Background: the first gear stage behind a robot's wrist motor needs its large wheel, in a narrow gear room.

Requirements, measured along the countershaft from the shoulder formed by its own teeth:
- The shaft offers a plain ground seat of 16.04 mm diameter from 0 to 8 mm, and a bearing begins at 9 mm.
- The motor pinion has 24 teeth, module 1, 20° pressure angle. It reaches from −4 to 8 mm and lies 49 mm from the shaft.
- The room is 80 mm across.
- Peak torque is 6.3 N m, reversing.
- The two shafts' seats are bored from opposite sides, so their centres may close by up to 0.11 mm. The teeth must not bind.
- Grease lubrication; 1,500 wheels a year.

At 49 mm centres the pinion's mate has 2 × 49 − 24 = 74 teeth. Its tip diameter is 76 mm, 2 mm clear of the room all round.

The wheel is a flat disc, 8 mm thick, which uses the whole seat and leaves 1 mm to the bearing. A longer hub would not fit. The tooth force is 6.3 / 0.037 = 170 N, so this width is ample.

A 16.00 mm bore shrinks onto the 16.04 mm seat. That gives roughly 240 MPa of pressure, and over 7 mm of full contact it holds about 80 N m at a friction of 0.12. A key would only weaken the small shaft.

The teeth are ground 0.04 mm thin. With the same on the pinion, that gives 0.08 mm of backlash to absorb the closing of the centres.

16MnCr5 is turned, hobbed and case-hardened for wear, then ground on bore and flanks.

CAD program (build123d, mm):

```python
"""J5 fast wheel."""

import math
from collections import namedtuple
from itertools import accumulate
from build123d import *

Z = Vector(0, 0, 1)
FLATS, BORES, HOLES = ("face", "pocket", "notch"), ("bore", "seat", "spigot"), ("hole", "tap", "tap through", "ream", "sink")
Turned = namedtuple("Turned", "outside inside noses", defaults=[(), (0, 0)])
Teeth = namedtuple("Teeth", "module count start width backlash shift", defaults=[0])


def on_y(y, points):
    return [Vector(x, y, z) for x, z in points]


def polar(radius, angle, centre=(0, 0)):
    return centre[0] + radius * math.cos(math.radians(angle)), centre[1] + radius * math.sin(math.radians(angle))


def box(u0, u1, v0, v1):
    return [(u0, v0), (u1, v0), (u1, v1), (u0, v1)]


def tip(teeth):
    return teeth.module * (teeth.count + 2 + 2 * teeth.shift)


LEAD_IN = 0.5
WRIST_BACKLASH = 0.04
SEAL_LEAD = 4.5
PORT = 9.728
GLAND = 32
PITCH = {3: 0.5, 4: 0.7, 5: 0.8, 6: 1, 8: 1.25, 10: 1.5, 12: 1.75, 16: 2, PORT: 0.907, GLAND: 1.5}
TAP_DRILL = {3: 2.5, 4: 3.3, 5: 4.2, 6: 5, 8: 6.8, 10: 8.5, 12: 10.2, 16: 14, PORT: 8.8, GLAND: 30.5}
J5_FAST_TEETH = Teeth(1, 74, 0, 8, WRIST_BACKLASH)
J5_FAST = Turned([(tip(J5_FAST_TEETH), 8)], [(16, 8)])
KEY_PROUD = {8: 3, 6: 2.5, 4: 1.5}  # DIN 6885; the hub's keyway is 0.3 deeper


def at(point, axis, toward=None):
    """The place whose z lies along axis, and whose x points toward the given way."""
    return Plane(Vector(point), x_dir=toward, z_dir=axis).location


def outline(spots, radius=0):
    face = Face(Wire.make_polygon(spots))
    return face.fillet_2d(radius, face.vertices()) if radius else face


def prism(spots, way, radius=0):
    return Solid.extrude(outline(spots, radius), way)


def spun(profile):
    """A body of revolution about z from (radius, z) corners."""
    return Solid.revolve(outline(on_y(0, profile)), 360, Axis.Z)


def drill_point(r, deep):
    """140 degrees, with its chisel edge."""
    return [(r, -deep), (0.1, -deep - 0.36 * r), (0, -deep - 0.36 * r)]


def cutter(cut):
    """What a round feature takes away, with its mouth at z = 0."""
    r, deep = cut.d / 2, cut.depth
    if cut.kind == "tap":
        core, drilled = TAP_DRILL[cut.d] / 2, deep + 3 * PITCH[cut.d]
        return spun([(0, 0), (r, 0), (r, -deep), (core, -deep), *drill_point(core, drilled)])
    if cut.kind == "ream":
        return spun([(0, 0), (r, 0), *drill_point(r, deep + 1)])
    if cut.kind == "seat":
        return spun([(0, 0), (r + LEAD_IN, 0), (r, -LEAD_IN), (r, -deep), (0, -deep)])
    if cut.kind == "sink":
        return spun([(0, 0), (r, 0), (1, 1 - deep), (0, 1 - deep)])
    return spun(box(cut.inner / 2 if cut.kind == "spigot" else 0, r, -deep, 0))


def machine(cuts):
    """Takes the listed faces, pockets, bores and holes from the part that is being built."""
    flats = [prism(cut.spots, cut.out * -cut.depth, cut.inner) for cut in cuts if cut.kind in FLATS]
    bores, holes = ([cutter(cut).moved(at(spot, cut.out)) for cut in cuts if cut.kind in kinds for spot in cut.spots] for kinds in (BORES, HOLES))
    for tools in filter(None, (flats, bores, holes)):
        add(tools, mode=Mode.SUBTRACT)


def stepped(steps, sign, square_at=0, noses=(0, 0)):
    """(radius, z) corners of a row of diameters, with a lead-in at each free end but for the diameter square_at."""
    ends = [0, *accumulate(length for _, length in steps)]
    corners = [(d / 2, z) for (d, _), z0, z1 in zip(steps, ends, ends[1:]) for z in (z0, z1)]
    (r0, z0), (r1, z1) = corners[0], corners[-1]
    (off0, long0), (off1, long1) = ((nose, SEAL_LEAD) if nose else (LEAD_IN, LEAD_IN) for nose in noses)
    first = [(r0 - sign * off0, z0), (r0, z0 + long0)] if 2 * r0 not in (0, square_at) else [(r0, z0)]
    last = [(r1, z1 - long1), (r1 - sign * off1, z1)] if 2 * r1 not in (0, square_at) else [(r1, z1)]
    return first + corners[1:-1] + last


def length_of(shape):
    return sum(length for _, length in shape.outside)


def root_of(teeth):
    return tip(teeth) - 4.5 * teeth.module


def tooth_outline(teeth):
    """20 degree involute, with a tooth centred on +x."""
    pitch_r, alpha = teeth.module * teeth.count / 2, math.radians(20)
    base, top, root = pitch_r * math.cos(alpha), tip(teeth) / 2, root_of(teeth) / 2
    half = (math.pi / 2 + 2 * teeth.shift * math.tan(alpha) - teeth.backlash / teeth.module) / teeth.count + math.tan(alpha) - alpha
    low = max(root, base)
    radii = [low + (top - low) * share for share in (0, 0.15, 0.4, 0.7, 1)]
    flank = [(r, math.degrees(half - math.tan(math.acos(base / r)) + math.acos(base / r))) for r in radii]
    edges, step = [], 360 / teeth.count
    for k in range(teeth.count):
        rise, fall = ([Vector(*polar(r, k * step + side * a)) for r, a in flank] for side in (-1, 1))
        feet = [Vector(*polar(root, k * step + a)) for a in (-flank[0][1], flank[0][1], step - flank[0][1])]
        edges += [Edge.make_line(feet[0], rise[0])] if root < base else []
        edges += [Edge.make_spline(rise), Edge.make_line(rise[-1], fall[-1]), Edge.make_spline(fall[::-1])]
        edges += [Edge.make_line(fall[0], feet[1])] if root < base else []
        edges += [Edge.make_line(feet[1], feet[2])]
    return Wire(edges)


def keyway_top(motor):
    return motor.shaft / 2 + KEY_PROUD[motor.key] + 0.3


shape = J5_FAST
teeth = J5_FAST_TEETH
cuts = ()
keyed_to = None
keyway_end = 0

bore, rim = stepped(shape.inside or [(0, length_of(shape))], -1), root_of(teeth) - 0.1 if teeth else 0
outside = [(rim if teeth and d == tip(teeth) else d, length) for d, length in shape.outside]
with BuildPart() as piece:
    with BuildSketch(Plane.XZ):
        Polygon(*dict.fromkeys((round(r, 6), z) for r, z in stepped(outside, 1, rim, shape.noses) + bore[::-1]), align=None)
    revolve(axis=Axis.Z)
    machine(cuts)
    if keyed_to:
        with BuildSketch(Plane.XY.offset(keyway_end)):
            Rectangle(keyway_top(keyed_to), keyed_to.key, align=(Align.MIN, Align.CENTER))
        extrude(amount=length_of(shape), mode=Mode.SUBTRACT)
    if teeth:
        extrude(Pos(0, 0, teeth.start) * Face(tooth_outline(teeth), [Wire.make_circle(rim / 2)]), amount=teeth.width, dir=Z)

result = piece.part
```
